Four pillars carry the optical head of a plate reader, about 5 kg by estimate, and keep its three plates in line, because one light path runs through all of them. Each pillar stands on a bridge plate 8 mm thick and holds an 18 mm slide bed, whose underside is 82 mm above the bridge's top, with a 6 mm head plate lying directly on the bed; all three plates have an 8.02 mm hole on the pillar's axis, can be reached from below the bridge and above the head plate, and the upper two are put on from above. At four an instrument this makes 800 a year; staff who draw out a filter slide pull the head sideways with about 8 N, and two of the pillars stand in the dark space beside the mirrors.

What counts here is position, since strength is no issue. I saw lengths of 14 mm bright bar in 6061-T6 and turn both ends.

The shoulders are 82 mm apart and set the height of the bed. Spigots of 7.98 mm fit the 8.02 mm holes with 0.04 mm of play, so the same pillar lines up bridge, bed and head plate. The lower spigot is 7 mm long in an 8 mm plate, the upper one 23 mm in 24 mm of stacked plates. Being 1 mm short, they let a screw and washer clamp the plates instead of bottoming on the spigot. Each end has an M4 thread 12 mm deep.

With clamped ends, the four together give way by 8 / 4 x 82³ / (12 x 69,000 x 1886) = 0.0007 mm under the 8 N pull. Black anodising keeps the two pillars beside the mirrors from reflecting light.

CAD program (build123d, mm):

```python
"""Head pillar."""

from build123d import *

UP = (0, 0, 1)
DOWN = (0, 0, -1)
RIGHT = (1, 0, 0)
BACK = (0, 1, 0)
CUT = Mode.SUBTRACT
PITCH = {2: 0.4, 3: 0.5, 4: 0.7, 5: 0.8, 8: 1}
TIGHT = 0.02
BRIDGE_TOP = 258
BED_Z = 340
BED_T = 18
LID_T = 6
LID_TOP = BED_Z + BED_T + LID_T
SPIGOT = 8


def spots(points, level, way=UP):
    """Places on a face that looks along way, from their two other coordinates."""
    k = [abs(v) for v in way].index(1)
    return [Plane((*p[:k], level, *p[k:]), x_dir=BACK if k == 0 else RIGHT, z_dir=way).location for p in points]


def outline(points):
    """A face through corners (x, y) or (x, y, radius)."""
    with BuildSketch(mode=Mode.PRIVATE) as sketch:
        turn = sum(a[0] * b[1] - a[1] * b[0] for a, b in zip(points, points[1:] + points[:1]))
        Polygon(*[p[:2] for p in (points if turn > 0 else points[::-1])], align=None)
        for x, y, radius in (p for p in points if len(p) == 3):
            fillet(sketch.vertices().sort_by_distance((x, y, 0))[0], radius)
    return sketch.face()


def rounds(places, d, depth, mode=Mode.ADD):
    """Cylinders that reach from each place into its face."""
    with Locations(*places):
        Cylinder(d / 2, depth, align=(Align.CENTER, Align.CENTER, Align.MAX), mode=mode)


def holes(places, d, depth):
    rounds(places, d, depth, CUT)


def taps(places, size, depth):
    """Blind threads, drilled three pitches deeper."""
    holes(places, size, depth)
    holes(places, size - PITCH[size], depth + 3 * PITCH[size])


def turned(points, mode=Mode.ADD):
    revolve(Plane.XZ * outline(points), Axis.Z, mode=mode)


high, top, r = BED_Z - BRIDGE_TOP, LID_TOP - BRIDGE_TOP - 1, (SPIGOT - TIGHT) / 2
with BuildPart() as pillar:  # its spigots hold bridge, slide bed and head plate in line
    turned([(0, -7), (r - 0.4, -7), (r, -6), (r, 0), (6.5, 0), (7, 0.5), (7, high - 0.5), (6.5, high), (r, high), (r, top - 1), (r - 0.4, top), (0, top)])
    taps(spots([(0, 0)], top) + spots([(0, 0)], -7, DOWN), 4, 12)

result = pillar.part
```
